- Closes the space between a robot's elbow housing and its rolling forearm, and houses the roll axis's end stop.
- Datum: the roll axis and the elbow housing's front face; x across, z up, d forward.
- Elbow face: M5 threads at (±45, ±43); 4 mm dowels at (37, 47) and (−37, −47).
- Inside: a cable cassette, 84 mm round with screw lugs to z = ±50 at x = 0 and a socket to x = −50, up to d = 56; a stop ring from d = 59 to 77, 32 mm in radius, with a sector 30° wide reaching 46 mm radius. The ring hangs down at mid-travel and must stop after 135° each way; its buffers are 12 long and sit about 40 mm from the axis.
- Forearm: rear face at d = 91; a 55 mm neck enters and needs a 55 × 68 × 8 shaft seal.
- On top, at d = 14 and z = 59: a plate 50 × 19 with M5 at x = ±15.5 and M3 at x = 0.
- On top, at the front edge: a notch 4 mm wide at x = 0, which meets the forearm's at the roll axis's zero, and a flat at z = 56, near x = −40, for calibration.
- Loads: the forearm runs on a bearing of its own, fixed to the elbow housing. The end stop takes the drive's peak of 34 N m, and more in a blow.
- Fitted from the front. 1,500 a year, IP40.

The forearm has its own bearing, so the end stop gives the main load here: 34 N m at 40 mm is 850 N. A blow at speed is harder and needs a test. The walls at the rear are 4 to 9 mm thick.

The inside opens fully to the rear and tapers forward, so a metal core draws straight out. That suits gravity die casting in A356, with the ends and top machined.

The piece is 89 mm long, 2 mm short of the forearm. Its floor lies at 78 mm, just ahead of the stop ring. A cast wedge at the top of the cavity stops the ring. Its flanks stand back by the buffers' 12 mm, so contact comes at 135°.

The M5 screws go in from the front through 10 mm wells, 78 mm deep, and clamp only 11 mm of metal. Short screws then do, and the columns round the wells stiffen the corners. The dowels sit in one round hole and one slot, which locates without binding. The seal gets a 68 mm bore, 9 mm deep.

The model, in FreeCAD:

```python
"""Extender.

X runs across and Z up from the roll axis. Forward is -Y, and the elbow housing's front face lies at y = -197, so d = -197 - y.
The roll axis is axis 4 of the robot, and entry 4 in STOP and SEAL.
"""

import math
import FreeCAD as App
import Part
from FreeCAD import Vector

DRAFT = math.tan(math.radians(1.1))
STOCK, CORE_R = 2, 2.5  # on machined faces of castings, and in their inside corners
LEAD_IN = 0.5
PITCH = {3: 0.5, 5: 0.8}
CLEAR = {5: 5.5}
DOWEL_D, DOWEL_L = 4, 12
NOTCH = 4


def polar(r, angle, at=(0, 0)):
    return at[0] + r * math.cos(math.radians(angle)), at[1] + r * math.sin(math.radians(angle))


def both(*points):
    """The points and their mirror images in u."""
    return [(s * u, v) for u, v in points for s in (1, -1)]


def disc(d, u=0, v=0):
    return [(u, v, d / 2)]


def rect(u0, u1, v0, v1, r):
    return [(u0 + r, v0 + r, r), (u1 - r, v0 + r, r), (u1 - r, v1 - r, r), (u0 + r, v1 - r, r)]


def rounded(*corners):
    """The outline of a convex polygon whose corners (u, v, radius) are rounded."""
    circles = []
    for k, (u, v, r) in enumerate(corners):
        corner = Vector(u, v, 0)
        before, after = corners[k - 1], corners[(k + 1) % len(corners)]
        back = (Vector(before[0], before[1], 0) - corner).normalize()
        on = (Vector(after[0], after[1], 0) - corner).normalize()
        centre = corner + (back + on) * (r / on.cross(back).z)
        circles.append((centre.x, centre.y, r))
    return circles


def tangent(a, b):
    """The direction, in degrees, of the band's outward normal between two circles."""
    return math.degrees(math.atan2(b[1] - a[1], b[0] - a[0]) - math.acos(round((a[2] - b[2]) / math.dist(a[:2], b[:2]), 12)))


def inset(outline, by):
    return [(u, v, r - by) for u, v, r in outline]


STOP = {4: (270, 15)}  # middle and half angle of the steel sector; the angles run from X toward Z
RING_BUFFER = (11, 12, 14)
LUG_GAP = 1
RING_Z = 59
RING_R = 32
RING_TRAVEL = 135
SEAL = {4: (55, 68, 8)}  # shaft, bore, width
NOSE_Y = -197
EXTENDER_END, EXTENDER_FLOOR, EXTENDER_CREASE = -286, -275, -222
EXTENDER_REAR, EXTENDER_FRONT = rect(-57.5, 57.5, -56, 61, 9), rect(-55.5, 55.5, -54, 55, 9)
EXTENDER_SCREWS, EXTENDER_SEAT = both((45, 43), (45, -43)), -208
EXTENDER_PINS = [(37, 47), (-37, -47)]
BUMPER_Y = -211
BUMPER_Z = 59
BUMPER_SEAT = (50, 19)
BUMPER_RIM = 1
BUMPER_HOLES = both((15.5, 0))
USER_T = 3
ACCESS_D = 10
AXES = {"Y": Vector(0, 1, 0), "Z": Vector(0, 0, 1)}


def across(axis, level, u, v):
    """A point on the plane square to an axis: (u, v) is (x, z) for Y and (x, y) for Z."""
    return Vector(u, level, v) if axis == "Y" else Vector(u, v, level)


def band(axis, level, outline):
    """The wire round an outline."""
    if len(outline) == 1:
        u, v, r = outline[0]
        return Part.Wire(Part.Circle(across(axis, level, u, v), AXES[axis], r).toShape())
    normals = [tangent(a, b) for a, b in zip(outline, outline[1:] + outline[:1])]
    edges = []
    for k, (u, v, r) in enumerate(outline):
        start, end, after = normals[k - 1], normals[k], outline[(k + 1) % len(outline)]
        turn = (end - start) % 360
        arc = [across(axis, level, *polar(r, start + turn * t, (u, v))) for t in (0, 0.5, 1)]
        edges.append(Part.Arc(*arc).toShape())
        edges.append(Part.LineSegment(arc[2], across(axis, level, *polar(after[2], end, after))).toShape())
    return Part.Wire(edges)


def pad(axis, outline, start, end):
    """Extrudes an outline along an axis."""
    return Part.Face(band(axis, start, outline)).extrude(AXES[axis] * (end - start))


def blend(axis, rows):
    """Lofts through rows of (level, outline)."""
    return Part.makeLoft([band(axis, level, outline) for level, outline in rows], True, True)


def drafted(axis, outline, start, end, parting, slope=DRAFT):
    """An outline from start to end that narrows with its distance from the parting."""
    return blend(axis, [(level, inset(outline, slope * abs(level - parting))) for level in (start, end)])


def shifted(points, u=0, v=0):
    return [(p[0] + u, p[1] + v) for p in points]


def sense(side):
    return 1 if side[0] == "+" else -1


def pocket(side, outline, top, floor, fit=False):
    """A milled face, pocket or bore, cut from one side down to a floor. A fit has a lead-in."""
    tool = pad(side[1], outline, floor, top)
    if fit:
        tool = tool.fuse(blend(side[1], [(top - sense(side) * LEAD_IN, outline), (top, inset(outline, -LEAD_IN))]))
    return tool


def holes(side, points, d, top, depth, kind="drill"):
    """Holes from one side: "drill", "flat" (a counterbore), "ream" or "tap". A tapped hole is drilled three pitches deeper."""
    pitch = PITCH.get(d, 0)
    r = d / 2
    core = round(20 * (d - {"tap": pitch, "ream": 0.2}.get(kind, 0))) / 40
    drill_depth = depth + {"tap": 3 * pitch, "ream": 0.55}.get(kind, 0)
    point = 0 if kind == "flat" else core * math.tan(math.radians(20))
    corners = [(0, 0), (r, 0), (r, -depth)]
    if kind in ("tap", "ream"):
        corners += [(core, -depth), (core, -drill_depth)]
    corners += [(0, -drill_depth - point), (0, 0)]
    profile = Part.Face(Part.makePolygon([Vector(x, 0, z) for x, z in corners]))
    turn = App.Rotation(Vector(0, 0, 1), AXES[side[1]] * sense(side))
    tools = []
    for u, v in points:
        tool = profile.revolve(Vector(0, 0, 0), Vector(0, 0, 1), 360)
        tool.Placement = App.Placement(across(side[1], top, u, v), turn)
        tools.append(tool)
    return tools


def face_off(side, level, outline):
    return pocket(side, outline, level + sense(side) * 20, level)


def zero_mark(side, start, end, top, floor):
    return pocket(side, [(*p, NOTCH / 2) for p in (start, end)], top, floor)


def dowel_seats(side, points, top, depth=DOWEL_L / 2 + 1):
    """A reamed hole for one dowel, and for the other a slot that points to it."""
    (u, v), other = points
    toward = math.degrees(math.atan2(v - other[1], u - other[0]))
    slot = [(*polar(s * LEAD_IN, toward, other), DOWEL_D / 2 + 0.01) for s in (1, -1)]
    return [*holes(side, [(u, v)], DOWEL_D, top, depth, "ream"),
            pocket(side, slot, top, top - sense(side) * depth)]


def extender_casting():
    rear, front = NOSE_Y + STOCK, EXTENDER_END - STOCK
    # round the bumper's seat; it runs on to the die's parting
    length, width = (size / 2 + BUMPER_RIM for size in BUMPER_SEAT)
    crown = rect(-length, length, BUMPER_Y - width, rear + 2 * width, width)
    mound = blend("Z", [(BUMPER_Z - 1, inset(crown, -7)), (BUMPER_Z + 4, crown)])
    mound = mound.common(drafted("Y", rect(-50, 50, 50, BUMPER_Z + USER_T + 0.5, 2), rear, front, rear))
    extender = blend("Y", [(rear, EXTENDER_REAR), (EXTENDER_CREASE, inset(EXTENDER_REAR, DRAFT * (rear - EXTENDER_CREASE))), (front, EXTENDER_FRONT)])
    rib = rounded((-54, 50, 2.5), (-26, 50, 2.5), (-37, 60.5, 3), (-43, 60.5, 3))  # ends in the calibration seat of axis 4
    extender = extender.fuse(drafted("Y", rib, rear, front, rear)).removeSplitter()
    return extender.fuse(mound).removeSplitter()


def extender_room():
    mouth = NOSE_Y + STOCK + 1
    room = drafted("Y", rect(-52, 52, -52, 52, 10), mouth, EXTENDER_FLOOR, mouth, slope=1.5 * DRAFT)
    room = room.makeFillet(CORE_R, [e for e in room.Edges if abs(e.CenterOfMass.y - EXTENDER_FLOOR) < 0.001])
    for x, z in EXTENDER_SCREWS:
        room = room.cut(drafted("Y", disc(31, x + math.copysign(2, x), z + math.copysign(3, z)), mouth + 1, EXTENDER_FLOOR - 1, EXTENDER_FLOOR - 1))
    for x, _ in BUMPER_HOLES:  # ribs that keep the equipment threads blind
        room = room.cut(drafted("Y", disc(14, x, 51.5), mouth + 1, EXTENDER_FLOOR - 1, EXTENDER_FLOOR - 1))
    middle, half = STOP[4]
    angle = middle + half + RING_TRAVEL
    flank = [(*polar(u, angle, polar(RING_BUFFER[1], angle + 90)), 1.5) for u in (RING_R, 58)]
    lug = rounded(*flank, *[(-x, z, r) for x, z, r in flank[::-1]])
    room = room.cut(drafted("Y", lug, NOSE_Y - RING_Z - LUG_GAP, EXTENDER_FLOOR - 1, EXTENDER_FLOOR - 1))  # stop lug
    neck = drafted("Y", disc(SEAL[4][0]), EXTENDER_FLOOR + 1, EXTENDER_END - STOCK, EXTENDER_FLOOR + 1, slope=2 * DRAFT)
    return room.fuse(neck).removeSplitter()


EXTENDER_CUTS = [
    # rear face
    face_off("+Y", NOSE_Y, inset(EXTENDER_REAR, -6)),
    # screws
    *holes("+Y", EXTENDER_SCREWS, CLEAR[5], NOSE_Y, 13),
    *dowel_seats("+Y", EXTENDER_PINS, NOSE_Y),
    # front face
    face_off("-Y", EXTENDER_END, inset(EXTENDER_REAR, -6)),
    # seal seat
    pocket("-Y", disc(SEAL[4][1]), EXTENDER_END, EXTENDER_END + SEAL[4][2] + 1, fit=True),
    # neck clearance
    pocket("-Y", disc(SEAL[4][0] + 4), EXTENDER_END + SEAL[4][2] + 1, EXTENDER_FLOOR + 0.5),
    # plug seats
    *holes("-Y", EXTENDER_SCREWS, 13, EXTENDER_END, 1, "flat"),
    # screw wells
    *holes("-Y", EXTENDER_SCREWS, ACCESS_D, EXTENDER_END, EXTENDER_SEAT - EXTENDER_END, "flat"),
    # bumper seat
    pocket("+Z", [(x, BUMPER_Y, BUMPER_SEAT[1] / 2 + 0.5) for x, _ in BUMPER_HOLES], BUMPER_Z + 4, BUMPER_Z),
    # calibration seat
    pocket("+Z", rect(-48, -31, EXTENDER_END - 6, EXTENDER_END + 4, 2.1), 61, 56),
    zero_mark("+Z", (0, EXTENDER_END - 3), (0, EXTENDER_END + 1), 57, 52),
    # equipment threads
    *holes("+Z", shifted(BUMPER_HOLES, v=BUMPER_Y), 5, BUMPER_Z, 8, "tap"),
    # bumper screw
    *holes("+Z", [(0, BUMPER_Y)], 3, BUMPER_Z, 10, "tap"),
]

piece = extender_casting().cut(extender_room())
for tool in EXTENDER_CUTS:
    piece = piece.cut(tool)

result = piece.removeSplitter()
Part.show(result)
```
